Each steel beaker in our mashing bath hangs in an 80 mm hole in a 1.5 mm deck. It needs a seat that takes its weight, stops it rattling while it is stirred, and keeps it down when empty, because the water then lifts it with 2 N.

Take the deck's top as z 0 and the hole's axis as centre. The beaker's body is 76 mm across. Above it a 45° flare reaches 78 mm diameter at z +1.5 when the beaker hangs at its right height. A full beaker weighs 6.5 N.

Beakers go in and out by hand every run; the seat must stay in the deck, yet come out for washing without tools. Above the deck it may be 87 mm across, because other holes lie close by. Steam, hot water and malt reach it. Twelve per bath, 720 a year.

Silicone suits the heat and the food, and it is soft enough to snap into the deck. At 720 a year a simple press mould is justified.

A flange 85 mm across and 1.5 mm thick lies on the deck, and the beaker's flare rests on its inner edge. Under the deck a bead swells to 82.4 mm. It holds the ring in the 80 mm hole and still pulls through by hand.

A full-length tight bore would drag on the beaker and trap water. The bore is therefore 78 mm, and six ribs, each 3 mm wide, do the gripping. Their crests lie on 75.6 mm, so each is pressed 0.2 mm by the body. I estimate 5 N of hold against the 2 N of lift; that needs a test. Ramps above and below the crests let the beaker slide in and out.

The part in CadQuery (millimetres):

```python
"""Grip ring. Its bead snaps under the deck. Its ribs hold the beaker with some 5 N; an empty one floats up with 2."""

import cadquery as cq

DECK_T = 1.5
SEAT_D = 80
BEAKER_D = 76
RING_D, RING_FLANGE, RING_DEPTH, RING_PLAY, RING_BEAD = 85, 1.5, 5, 1, 1.2  # grip ring against floating
RIBS, RIB_W, RIB_H, RIB_GRIP = 6, 3, 2, 0.2
RIM = 0.01  # the ribs start this far below the top edge of the bore, so as not to touch it in a single point


def outline(points):
    """Half section (radius, z) of a turned piece."""
    return cq.Workplane("XZ").polyline(points).close()


bore, crest, r = BEAKER_D / 2 + RING_PLAY, BEAKER_D / 2 - RIB_GRIP, SEAT_D / 2
ramp = bore - crest
ring = outline([(bore, -RING_DEPTH), (r - 0.2, -RING_DEPTH), (r + RING_BEAD, -DECK_T - 1), (r + RING_BEAD, -DECK_T), (r, -DECK_T), (r, 0),
                (RING_D / 2, 0), (RING_D / 2, RING_FLANGE), (bore, RING_FLANGE)]).revolve(360, (0, 0, 0), (0, 1, 0))
ring = ring.rotate((0, 0, 0), (0, 0, 1), 180 / RIBS)  # seam between two ribs

# both ramps run on into the ring
low = RING_FLANGE - 2 * ramp - RIB_H
rib = outline([(bore + RIM / 2, RING_FLANGE - RIM / 2), (crest, RING_FLANGE - ramp - RIM), (crest, low + ramp),
               (r - 0.5, low - (r - 0.5 - bore)), (r - 0.5, RING_FLANGE - RIM / 2)])
rib = rib.extrude(RIB_W / 2, both=True)
for i in range(RIBS):
    ring = ring.union(rib.rotate((0, 0, 0), (0, 0, 1), i * 360 / RIBS))

result = ring
```
